Two of these carry a toy car of about 80 g, so 40,000 are made a year. Along the axle from its middle, it turns in bare plywood plates from 5 to 8 mm on each side, and wheel hubs are pushed on by hand from 33 to 40 mm, flush with its ends. On the driven axle, a gear is also pushed along to the middle; on the other, a soft collar is pushed up to each plate's outer face. The holes and bores are made to suit the diameter chosen.

About 0.6 N of weight rides on the two axles together, and their friction in the wood may total 0.2 mN m. With a child's hand on the car, each wheel on the driven axle pushes up with 15 N at 36.5 mm. Use is dry, with handling by children.

Friction and bending pull the diameter in opposite directions. With a friction coefficient of 0.3, a 2 mm axle costs 0.6 N × 0.3 × 1 mm = 0.18 mN m, which fits the budget. A 3 mm axle would cost 0.27, which doesn't.

At 2 mm the hand load gives 15 N × 28.5 mm = 428 N mm at the plate's outer face, or 545 MPa. That rules out soft wire. I take cold-drawn C45 steel, and even there the stress is close to yield, so this load has to be tested.

The axle is plain wire, straightened and cut to 80 mm, with no grooves or flats: the hubs grip it anywhere. Both ends have a 0.3 mm chamfer, which leads them into the bores. Tumbling takes off the burrs, and nickel plating keeps off rust from fingers.

The model, in build123d:

```python
"""Axle. Smooth, cold-drawn wire."""

from build123d import *

LEAD_IN = 0.3  # chamfer at both ends
AXLE_D = 2
AXLE_L = 80

with BuildPart() as axle:
    Cylinder(AXLE_D / 2, AXLE_L)
    chamfer(axle.edges().filter_by(GeomType.CIRCLE), LEAD_IN)

result = axle.part
```
